This is the half at negative x of a toy robot's gearbox housing, 100,000 a year; y runs aft from the neck and z up from the floor. With a partner that it meets at x 0, drawn up by 2.6 × 10 screws at (y, z) (-43.8, 50), (-34.5, 85), (0.4, 112) and (22, 64), it holds a motor can 20.1 × 15.1 × 25 running aft from y 10.2 at z 49, 2 × 16 gear pins standing at y -3 from z 41.9 and y -15.5 from z 49, shafts at y -28 (3 mm at z 56, 2 at 93) and y -15.5 (3 at 74, 2 at 133), gears to 20.7 across, a turret sleeve at y -28 (5.9 at z 28, 5.4 at 51) and a crank shaft along x at y -15.5, z 126, shouldered at x -33.3, where it is 3.6 across, and tapering evenly to 3.14 at x -11.45. Feet meet pillars at (-21, -7.5) and (-18, 33.5), z 37.3, and a reflector's boss tilted 16 degrees at (-20, -30.1, 90.8); main-shaft stall torque is 95 mN m.

All the upright axes lie in the plane x 0, so parting the housing there turns each of their bearings into a half bore that the mould forms directly. The train can then be laid in. ABS is stiff and true enough for plain greased bores at these loads.

Walls are 1.5. The inside is 11.5 deep, which leaves about 1 beside the largest gears. Shelves across it carry the bores and take the gears' thrust.

The motor's pocket is 0.5 larger than the can, and small crush ribs narrow it to just under 15.1 across the flats, so that the can is gripped. The two gear pins stand in blind seats.

A tube 7 across runs out to x -33 and guides the crank shaft, with 0.3 of end play. A rib on it marks the crank's timing.

Four bosses, 10 long, take the screws. Low round pegs on two of them locate the partner.

The part in CadQuery (millimetres):

```python
"""Gear case."""

import math
import cadquery as cq


def sin(angle):
    return math.sin(math.radians(angle))


def cos(angle):
    return math.cos(math.radians(angle))


def tan(angle):
    return math.tan(math.radians(angle))


UP = (0, 0, 1)
DOWN = (0, 0, -1)
AFT = (0, 1, 0)
LEFT = (1, 0, 0)
RIGHT = (-1, 0, 0)
DRAFT, BOSS_DRAFT, WINDOW_LEAN = 0.6, 1.2, 4
THIN = 1.5  # wall of the small mouldings
SCREW_L = 10
PILOT = 2.15
CLEAR = 2.9
BOSS = 5.6
SHAFT = 2
SHAFT_BARREL = 3
STUB_D = 3.6
LEAD_IN = 0.3
PRESS = 0.02
RUN = 0.15
LOOSE_RUN = 0.2
CHEST_Y = -40.8
CHEST_Z = 111.6
CHEST_LEAN = 16
CHEST = cq.Plane(origin=(0, CHEST_Y, CHEST_Z), xDir=LEFT, normal=(0, -cos(CHEST_LEAN), sin(CHEST_LEAN)))  # the tilted plane that the reflector's boss is placed from
SHOULDER_Z = 126
MOUNT_X, MOUNT_V, MOUNT_U = 20, -17, -16  # where the gear case is screwed to the reflector
MODULE = 0.5
PINION_TEETH = 10
WHEEL_TEETH = 40
MAIN_Y = -28
TAKE_OFF_Y = MAIN_Y + MODULE * (PINION_TEETH + WHEEL_TEETH) / 2
CROWN_Y = TAKE_OFF_Y + MODULE * (PINION_TEETH + WHEEL_TEETH) / 2
MOTOR_Y = 10.2
MOTOR_Z = 49
MOTOR_D = 20.1
MOTOR_FLATS = 15.1
MOTOR_L = 25
MOTOR_BOSS = 6.1
MOTOR_TAB_X = 6.6
MOTOR_ROOM = 0.5
MOTOR_CRADLES = (4, 17)
MOTOR_WINDOW = (10.2, 11.2)
FUSE_PITCH = 5.1
CROWN_Z = 43.75
CROWN_PINION_Z = (51.6, 56)
MIDDLE_Z = 52
MIDDLE_TOP = 62
MAIN_Z = 57.5
MAIN_PINION_Z = (66, 73.5)
DISC_PINION_Z = 95.3
END_PLAY = 0.3
MITRE_BACK = 11.45
GEAR_PIN = 16  # crown and middle gear run loose on plain pins
GEAR_PINS = [(CROWN_Y, (CROWN_Z + CROWN_PINION_Z[1] - GEAR_PIN) / 2), (TAKE_OFF_Y, (MIDDLE_Z + MIDDLE_TOP - GEAR_PIN) / 2)]
CRANK_X = 33.3
CAM_Z = 135.2
CASE_X, CASE_Z, NOSE_Z, CASE_TOP, CASE_REAR = 13, 37, 27.6, 134.5, 36.9
CASE_OUTLINE = [(-35, NOSE_Z), (-21, NOSE_Z), (-21, CASE_Z), (CASE_REAR, CASE_Z), (CASE_REAR, 61), (8.6, 61), (8.6, 59), (-2.6, 59), (-2.6, CASE_TOP),
                (-23, CASE_TOP), (-23, 94.7), (-31.5, 94.7), (-31.5, 75.8), (-40.8, 75.8), (-40.8, CASE_Z), (-35, CASE_Z)]
CASE_SHELVES = [((-36, -20), (37.7, 39.3)), ((-7, 9.2), (41.7, 43.7)), ((-3.7, -2.3), (40.7, 43)), ((-6, 0), (56.3, 58.7)), ((-40, -12), (49.9, 51.7)), ((-16.2, -14.8), (47.9, 51)),
                ((-40, -24.5), (55.6, 57.2)), ((-19, -12), (62.3, 64.1)), ((-16.2, -14.8), (63, 66.2)), ((-32, -3.4), (73.8, 75.2)), ((-30.7, -22.2), (92.3, 94)),
                ((-22.2, -3.4), (112.9, 114.5)), ((-22.2, -9), (132.1, 133.8))]
CASE_EARS = [((-43.8, 50), 0), ((-34.5, 85), 0), ((0.4, 112), 180), ((22, 64), 270)]  # screw, and the way to the wall
CASE_PILOTS = [CASE_EARS[0][0], CASE_EARS[2][0]]
CASE_FEET, FOOT_Z, FOOT_T, EAR_T = [(21, -7.5), (18, 33.5)], 37.3, 1.8, 2.6
TURRET_SLEEVE, TURRET_SLEEVE_TOP = (5.9, 5.4), 51.6  # a thin sleeve in two greased journals far apart lets the turret swivel with little drag


def peg(at, d, h, way=UP, draft=DRAFT):
    """A round boss or hole, d across where it starts, that narrows along way."""
    if draft:
        return cq.Solid.makeCone(d / 2, d / 2 - h * tan(draft), h, cq.Vector(*at), cq.Vector(*way))
    return cq.Solid.makeCylinder(d / 2, h, cq.Vector(*at), cq.Vector(*way))


def bore(at, d, h, way=UP, draft=0):
    return peg(at, d, h, way, draft)


def lead_in(at, d, way=UP):
    """The chamfer at the mouth of a bore."""
    return bore(at, d + 2 * LEAD_IN, 2 * LEAD_IN, way, 45)


def pilot_hole(at, depth, way=UP):
    """The tapered hole that a tapping screw cuts its thread in."""
    return bore(at, PILOT, depth, way, 0.8)


def block(xs, ys, zs, way=LEFT, draft=DRAFT):
    """A rib or pocket between these limits at its root, that narrows along way."""
    (x0, x1), (y0, y1), (z0, z1) = sorted(xs), sorted(ys), sorted(zs)
    root = (x0 if way == LEFT else x1, (y0 + y1) / 2, (z0 + z1) / 2)
    height, width, depth = x1 - x0, y1 - y0, z1 - z0
    lean = 2 * height * tan(draft)
    return (
        cq.Workplane(cq.Plane(origin=root, xDir=AFT, normal=way))
        .rect(width, depth)
        .workplane(offset=height)
        .rect(width - lean, depth - lean)
        .loft(ruled=True)
    )


def about(middle, width):
    return middle - width / 2, middle + width / 2


def inset_outline(distance):
    """The corners of the case's outline, all of them square, moved inwards."""
    before = CASE_OUTLINE[-1:] + CASE_OUTLINE[:-1]
    after = CASE_OUTLINE[1:] + CASE_OUTLINE[:1]
    return [
        (y - math.copysign(distance, z1 - z0), z + math.copysign(distance, y1 - y0))
        for (y0, z0), (y, z), (y1, z1) in zip(before, CASE_OUTLINE, after)
    ]


def case_body(inset):
    """The left half of the gear case as a solid; inset gives the room inside."""
    height = CASE_X - inset
    return (
        cq.Workplane("YZ")
        .polyline(inset_outline(inset))
        .close()
        .workplane(offset=height)
        .polyline(inset_outline(inset + height * tan(DRAFT)))
        .close()
        .loft(ruled=True)
    )


def case_ear(place, angle, height):
    """A screw boss that runs into the wall."""
    d, lean = BOSS + 0.4, 2 * height * tan(BOSS_DRAFT)
    return (
        cq.Workplane("YZ", origin=(0, place[0] + cos(angle), place[1] + sin(angle)))
        .slot2D(2 + d, d, angle)
        .workplane(offset=height)
        .slot2D(2 + d - lean, d - lean, angle)
        .loft(ruled=True)
    )


def forked_foot(x, y, z, thickness):
    """A tongue that lies on z and runs out along +x, where it forks round a screw."""
    return (
        block((0, x + 3.5), about(y, CLEAR + 4.2), about(z + thickness / 2, thickness + 2 * x * tan(DRAFT)))
        .cut(block((x, x + 4), about(y, CLEAR), about(z, 8), LEFT, -3))
        .cut(bore((x, y, z - 1), CLEAR, thickness + 2))
    )


def case_half(ear):
    """What both halves share, with ears of this height."""
    inside, grow = (0, CASE_X - THIN), 2 * (CASE_X - THIN) * tan(DRAFT)
    half = case_body(0)
    for place, angle in CASE_EARS:
        half = half.union(case_ear(place, angle, ear))
    for x, y in CASE_FEET:
        half = half.union(forked_foot(x, y, FOOT_Z, FOOT_T))
    mount = forked_foot(MOUNT_X, MOUNT_V, MOUNT_U - EAR_T, EAR_T)  # for the reflector
    half = half.union(cq.Workplane(obj=mount.val().moved(cq.Location(CHEST))))
    half = half.cut(case_body(THIN))
    for ys, (z0, z1) in CASE_SHELVES:
        half = half.union(block(inside, ys, (z0 - grow / 2, z1 + grow / 2), RIGHT))

    motor = about(MOTOR_Z, MOTOR_D + 2.4)
    half = half.union(block(inside, (MOTOR_Y - 1.5, MOTOR_Y), motor, RIGHT))
    for y in MOTOR_CRADLES:
        half = half.union(block(inside, about(MOTOR_Y + y, THIN), motor, RIGHT))
    seat = cq.Workplane("XZ", origin=(0, MOTOR_Y + 1, MOTOR_Z))
    can = (
        seat.circle((MOTOR_D + MOTOR_ROOM) / 2)
        .extrude(-(MOTOR_L - 4))
        .intersect(seat.rect(MOTOR_FLATS + MOTOR_ROOM, 2 * MOTOR_D).extrude(-(MOTOR_L - 4)))
    )
    crush_ribs = seat.rarray(MOTOR_FLATS - PRESS + 2, 10, 2, 2).polygon(4, 2).extrude(-(MOTOR_L - 4))  # crush ribs, which grip the smallest can
    half = half.cut(can.cut(crush_ribs))
    half = half.cut(bore((0, MOTOR_Y - 2, MOTOR_Z), MOTOR_BOSS + 0.1, MOTOR_L + 5, AFT))
    half = half.cut(block((0, 1.6), (MOTOR_Y + MOTOR_L - 1, MOTOR_Y + MOTOR_L + 3), about(MOTOR_Z, 2 * MOTOR_TAB_X + 2.4)))
    for y, height in ((MOTOR_CRADLES[1], FUSE_PITCH + 2.8), (MOTOR_L + 1, MOTOR_WINDOW[1])):  # the first passes the legs of a fuse that lies on the can in the partner only; the second is for end caps with a boss of 10 and tags at the side
        half = half.cut(block((0, MOTOR_WINDOW[0]), about(MOTOR_Y + y, 4), about(MOTOR_Z, height), LEFT, WINDOW_LEAN))

    half = half.cut(bore((0, MAIN_Y, NOSE_Z - 1), TURRET_SLEEVE[0] + LOOSE_RUN, FOOT_Z + 4 - NOSE_Z))
    half = half.cut(bore((0, MAIN_Y, TURRET_SLEEVE_TOP - 3), TURRET_SLEEVE[1] + LOOSE_RUN + 0.04, 4))
    for y, z in GEAR_PINS:  # blind seats
        half = half.cut(bore((0, y, z - 0.1), SHAFT + 0.05, GEAR_PIN + 0.2))
    for y, z, d in ((MAIN_Y, MAIN_Z, SHAFT_BARREL), (MAIN_Y, DISC_PINION_Z, SHAFT), (TAKE_OFF_Y, MAIN_PINION_Z[1] + 3, SHAFT_BARREL), (TAKE_OFF_Y, CAM_Z, SHAFT)):  # half bores for the upright shafts
        half = half.cut(bore((0, y, z), d + RUN, 4, DOWN))
    for y, z, d in ((MAIN_Y, MAIN_PINION_Z[1], SHAFT), (TAKE_OFF_Y, SHOULDER_Z - MITRE_BACK - 3, SHAFT_BARREL)):  # shelves that only take thrust
        half = half.cut(bore((0, y, z), d + 0.5, 3))

    tube = CRANK_X - END_PLAY
    half = half.union(peg((CASE_X, TAKE_OFF_Y, SHOULDER_Z), STUB_D + 3.4, tube - CASE_X, LEFT))
    half = half.union(block((CASE_X, tube), (TAKE_OFF_Y - STUB_D / 2 - 2.9, TAKE_OFF_Y), about(SHOULDER_Z, 1.5)))  # timing rib: the case is closed with each crank's rib in line with it
    mouth = (tube, TAKE_OFF_Y, SHOULDER_Z)
    half = half.cut(bore(mouth, STUB_D + LOOSE_RUN, tube - CASE_X + THIN, RIGHT, DRAFT))
    return half.cut(lead_in(mouth, STUB_D + LOOSE_RUN, RIGHT))


case = case_half(SCREW_L).mirror("YZ")
for y, z in CASE_PILOTS:
    case = case.union(peg((0, y, z), 3.9, 0.9, LEFT, 3))
for (y, z), _ in CASE_EARS:
    case = case.cut(pilot_hole((1, y, z), SCREW_L + 1, RIGHT))

result = case
```
